In a robot joint actuator this part carries the gear's reaction torque, 80 N m at peak, from the gear carrier forward to a mounting band. We need 500 a year.

Datum: the band's rear face, z = 0, rearwards positive. Angles run from the far side (+x) upwards.

- Band: 68 mm H6 bore, 5 mm deep. Twelve M2.5 screws on a 74.6 mm circle, every 18° from 252° to 90°, and a 3 mm pin at 351°.
- Carrier: face at z = 52, with a 72 mm spigot 3 mm long and, ahead of it, a 69.2 mm apron reaching to z = 38. Seven M3 screws on a 78 mm circle, every 30° from 255°, and a 3 mm pin at 30°.
- A bonded liner, 69.34 mm across, fills z = 9 to 34.5.
- An 84 mm skin slides over the outside.
- The near side stays open to view, to x = -10 above the axis and -18 below.
- A greased open bearing runs at z = 36 to 43; its grease must not creep forward.
- Keep it light.

Gear alignment depends on the two pilots, so both are turned in one chucking from stress-relieved 7075 tube. The front spigot is 67.99 mm and the rear bore 72 mm. The ring is drilled and tapped while whole and opened last, because an open ring is hard to hold round.

The outside is 83.9 mm, which lets the skin slide on. At the M3 threads this leaves about 1.5 mm of metal on either side.

A 56 x 21 mm window in the far side, from z = 12 to 33, saves about 21 g. Two pillars 5.75 mm thick remain, the narrower 38 mm wide measured straight across. At 80 N m each takes 80 / 0.076 = 1,050 N sideways, and bending over the window's length gives about 8 MPa.

A relief from z = 15 to 33 leaves the liner two bonded lands. Behind it, seven ring grooves, 0.8 mm wide and 1.2 mm deep, are there to catch grease from the bearing. They set the window's rear end: run on to z = 39, it would save nearly 30 g but cut through the first three, and grease would get out under the skin and could creep forward as far as z = 12. So the window ends with the relief at z = 33, and the liner's rear land and all seven grooves stay whole behind it.

The model, in CadQuery:

```python
"""Gear sleeve."""

import math
import cadquery as cq

FREE = 0.2
LEAD = 0.5
BREAK = 0.3
PILOT_FIT = 0.01
PITCH = {2: 0.4, 2.5: 0.45, 3: 0.5, 5: 0.8, 6: 1}
DOWEL = 3
DOWEL_DEPTH = 4.2


def polar(radius, angle):
    return radius * math.cos(math.radians(angle)), radius * math.sin(math.radians(angle))


def circle_of(diameter, count, start=0, step=None):
    return [polar(diameter / 2, start + k * (step or 360 / count)) for k in range(count)]


WIDTH = 90
CUT_TOP = -10
CUT_FOOT = -18
HOUSING_BORE = 84
RIM_D = HOUSING_BORE - FREE / 2  # the lands of sleeves and carrier, on which the skin lies
BAND_BORE = 68  # centres the gear sleeve
GEAR_SLEEVE, GEAR_SLEEVE_NOSE, MOUTH_BORE, LINER_SEAT, LINER_D, STEP_D, STEP = 52, 2, 64, 9, 69.4, 72, 3
SLIT_D, SLIT_FROM, SLIT_TO = 72.4, 15, 33  # a relief between the liner's two bonded lands
COMB_PITCH, COMB_GROOVE, COMB_DEPTH, COMB_COUNT = 1.5, 0.8, 1.2, 7  # ring grooves in the bore, to catch what the bearing throws off
SLEEVE_COMB_FROM = 35.5
LIGHTENING_FROM, LIGHTENING_TO, LIGHTENING, LIGHTENING_CORNER = 12, 33, 56, 6.5  # a window in the far side; it ends ahead of the liner's rear land and the grooves
BAND_CIRCLE, TIE_CIRCLE = 74.6, 78
BAND_SCREWS, BAND_THREAD, BAND_PIN = circle_of(BAND_CIRCLE, 12, 252, 18), 8.5, [polar(BAND_CIRCLE / 2, 351)]
TIE_SCREWS, TIE_THREAD = circle_of(TIE_CIRCLE, 7, 255, 30), 10  # they draw the carrier onto the gear sleeve
SPRING_PIN = [polar(TIE_CIRCLE / 2, 30)]
GEAR_SLEEVE_OUTSIDE = [(BAND_BORE - PILOT_FIT, -GEAR_SLEEVE_NOSE, BREAK), (BAND_BORE - PILOT_FIT, 0), (RIM_D, 0, BREAK), (RIM_D, GEAR_SLEEVE, LEAD)]
GEAR_SLEEVE_INSIDE = [(MOUTH_BORE, -GEAR_SLEEVE_NOSE, BREAK), (MOUTH_BORE, LINER_SEAT), (LINER_D, LINER_SEAT), (LINER_D, GEAR_SLEEVE - STEP - LEAD, BREAK),
                      (STEP_D, GEAR_SLEEVE - STEP - LEAD), (STEP_D, GEAR_SLEEVE, BREAK)]


def half_section(outside, inside):
    """The section of a turned piece, with its chamfers, ready to revolve about z."""
    corners = [*outside, *reversed(inside)]
    spots = [cq.Vector(c[0] / 2, c[1]) for c in corners]
    points = []
    for k, c in enumerate(corners):
        if len(c) == 3:
            for neighbour in (spots[k - 1], spots[(k + 1) % len(spots)]):
                point = spots[k] + (neighbour - spots[k]).normalized() * c[2]
                points.append((point.x, point.y))
        else:
            points.append((spots[k].x, spots[k].y))
    return cq.Workplane("XZ").polyline(points).close()


def disc(diameter, start, end):
    return cq.Workplane("XY", origin=(0, 0, start)).circle(diameter / 2).extrude(end - start)


def from_front(z, spots, diameter, depth):
    return cq.Workplane("XY", origin=(0, 0, z)).pushPoints(spots).circle(diameter / 2).extrude(depth)


def from_rear(z, spots, diameter, depth):
    return cq.Workplane("XY", origin=(0, 0, z)).pushPoints(spots).circle(diameter / 2).extrude(-depth)


def tapped_holes(side, z, spots, size, depth):
    return side(z, spots, size, depth).union(side(z, spots, size - PITCH[size], depth + 2 * PITCH[size]))


def gear_opening():
    """What is taken off gear sleeve and liner: the near side, further back above the axis than below it."""
    return (
        cq.Workplane("XY")
        .polyline([
            (CUT_TOP, 0), (CUT_TOP, WIDTH / 2), (-WIDTH / 2, WIDTH / 2),
            (-WIDTH / 2, -WIDTH / 2), (CUT_FOOT, -WIDTH / 2), (CUT_FOOT, 0),
        ])
        .close()
        .extrude(GEAR_SLEEVE, both=True)
    )


def lightening_window():
    """Seen from the far side: y across, z along."""
    return (
        cq.Workplane("YZ", origin=(0, 0, (LIGHTENING_FROM + LIGHTENING_TO) / 2))
        .rect(LIGHTENING, LIGHTENING_TO - LIGHTENING_FROM)
        .extrude(RIM_D)
        .edges("|X")
        .fillet(LIGHTENING_CORNER)
    )


def comb_grooves(start):
    return [(start + k * COMB_PITCH, start + k * COMB_PITCH + COMB_GROOVE) for k in range(COMB_COUNT)]


sleeve = half_section(GEAR_SLEEVE_OUTSIDE, GEAR_SLEEVE_INSIDE).revolve(360, (0, 0, 0), (0, 1, 0))
sleeve = sleeve.cut(disc(SLIT_D, SLIT_FROM, SLIT_TO))
for start, end in comb_grooves(SLEEVE_COMB_FROM):
    sleeve = sleeve.cut(disc(LINER_D + 2 * COMB_DEPTH, start, end))

result = (
    sleeve
    .cut(gear_opening())
    .cut(lightening_window())
    .cut(tapped_holes(from_front, 0, BAND_SCREWS, 2.5, BAND_THREAD))
    .cut(from_front(0, BAND_PIN, DOWEL, DOWEL_DEPTH))
    .cut(tapped_holes(from_rear, GEAR_SLEEVE, TIE_SCREWS, 3, TIE_THREAD))
    .cut(from_rear(GEAR_SLEEVE, SPRING_PIN, DOWEL, DOWEL_DEPTH))
)
```
